A narrow electronics box on a production tool needs a cover that keeps out oil mist and can be taken off with a screwdriver, 800 a year. The cover lies in a recess 85.3 x 20.9 mm with 1.65 mm corners, on a 2 mm foam gasket that must be squeezed to 1.35 mm, and it may not stand above the rim. Two M3 posts, whose tops are 1 mm below the rim and 1.35 mm above the recess's floor, stand on the centre line at 16.65 and 55.65 mm from the recess's front wall.

The posts set the squeeze: the lid is screwed down until it rests on them, and the gasket is left with its 1.35 mm. A sheet 1 mm thick then ends flush with the rim.

Behind the second post the lid overhangs by 29.5 mm, with foam pushing up along its edges. Stiffness matters there. Stainless steel bends about a third as far as aluminium of the same thickness, and it needs no coating against oil.

The blank is 85 x 20.6 mm with 1.5 mm corners, which leaves 0.15 mm all round in the recess. Its two holes are 3.4 mm, so they take up small errors in the posts' places. Everything is a flat outline, so the part is laser-cut from sheet with no tool to pay for and no bending.

The model, in FreeCAD:

```python
"""Box lid. X runs to the rear from the lid's front edge, which lies 0.15 mm behind the recess's front wall.

LID_FRONT and LID_SCREWS are measured from the tool's mounting face, 28.85 mm in front of that wall.
"""

import FreeCAD as App
import Part
from FreeCAD import Vector

M3_CLEAR = 3.4
LID_FRONT = 29
LID_LENGTH = 85
LID_WIDTH = 20.6
LID = 1
LID_R = 1.5
LID_SCREWS = (45.5, 84.5)


def rounded_slab(front, length, width, height, radius):
    slab = Part.makeBox(length, width, height, Vector(front, -width / 2, 0))
    corners = [
        e for e in slab.Edges
        if abs(e.Vertexes[0].Z - e.Vertexes[-1].Z) > height / 2
    ]
    return slab.makeFillet(radius, corners)


lid = rounded_slab(0, LID_LENGTH, LID_WIDTH, LID, LID_R)
holes = [
    Part.makeCylinder(M3_CLEAR / 2, LID + 2, Vector(z - LID_FRONT, 0, -1))
    for z in LID_SCREWS
]

result = lid.cut(holes)
Part.show(result)
```
